Behind the sweeping roller of a floor robot there is a gap to the floor, through which grit escapes. Design a ramp up which the bristles can sweep it.

Datum: the roller's axis; x across from the robot's centre line.
- Floor: 27 mm below.
- Bristles: radius 28.5 mm.
- Support: the roller's plastic guard. Its back is a cylinder of radius 32.5 mm, and its flat underside lies 15 mm below the axis. The intake opens 27 mm behind the axis.
- Free length on the guard: x −130.8 to +136.
- The ramp should come within 1 mm of the floor without resting on it, and must let sills of 10 mm pass without damage.
- Grit, hair and damp; driven forward at 0.8 m/s.
- Quantity: 2,000 a year.

The section is the same all along, so it is extruded and cut to 264.9 mm. TPU resists grit and bends away when a sill comes.

The profile has two parts. The upper one is curved to the guard's back and about 1.5 mm thick. It gives some 10 mm of width for the adhesive. It then turns under the guard's rear edge, so that grit meets no open joint.

From there the lip runs down and forward at about 41°, and ends 0.5 mm above the floor. It passes the bristles' circle at 0.3 mm, so grit on the ramp is never more than about 2 mm from their tips. The lip thins from 1.6 mm at its root to 1.1 mm near its tip: stiff enough to keep its slope, soft enough to fold back under the robot.

At its ends the strip stays about 1 mm inside the free length, which allows for the saw and for placing by hand.

The part in build123d (millimetres):

```python
"""Sweeper strip. Soft pick-up ramp along the intake's rear edge: the bristles sweep the grit up it into the throat.
y points forward and z up from the floor; the roller's axis lies at y = 22, z = 27."""

import math
from build123d import *

SKIN = 2.5
END_WALL = 140.9
SWEEPER_SHORT = 5
GUARD_Z = 12
GUARD_END = -131
SWEEPER = (22, 27)
SWEEPER_D = 57
SIDE = Plane.YZ


def polar(r, degrees, about=(0, 0)):
    return (about[0] + r * math.cos(math.radians(degrees)), about[1] + r * math.sin(math.radians(degrees)))


def poly(points, r=0):
    face = Face(Wire.make_polygon([(x, y, 0) for x, y in points]))
    face = face if face.normal_at().Z > 0 else Face(Wire.make_polygon([(x, y, 0) for x, y in points[::-1]]))
    return face.fillet_2d(r, face.vertices()) if r else face


def prisms(sketch, z0, z1, taper=0, on=Plane.XY):
    """Each face of the sketch from height z0 to z1, narrowing by the taper."""
    out, root = [], on.offset(z0)
    for face in [f for s in (sketch if isinstance(sketch, list) else [sketch]) for f in s.faces()]:
        body = Solid.extrude(root * face, on.z_dir * (z1 - z0))
        if taper:
            sides = [f for f in body.faces() if abs(f.normal_at().dot(on.z_dir)) < 0.5]
            body = body.draft(sides, Plane(root.origin, z_dir=on.z_dir * math.copysign(1, z1 - z0)), taper)
        out.append(body)
    return out


def pad(sketch, z0, z1, taper=0, on=Plane.XY):
    add(prisms(sketch, z0, z1, taper, on))


TUNNEL_R = SWEEPER_D / 2 + 1.5
STRIP_ENDS = (GUARD_END + 1, END_WALL - SWEEPER_SHORT - 1)


def lip_section():
    """Lies on the guard's back, turns under its rear edge, and runs down to the floor just behind the bristles' tips."""
    arc = lambda t: [polar(TUNNEL_R + SKIN + t, a, SWEEPER) for a in (189, 195, 201, 207.5)]
    y = SWEEPER[0]
    return arc(0.05) + [(y - 26.6, GUARD_Z), (y - 13.5, 0.5), (y - 15.2, 0.5), (y - 27.2, GUARD_Z - 1.6), (y - 29.6, GUARD_Z - 1.6)] + arc(1.6)[-2::-1]


with BuildPart() as strip:
    pad(poly(lip_section()), *STRIP_ENDS, on=SIDE)

result = strip.part
```
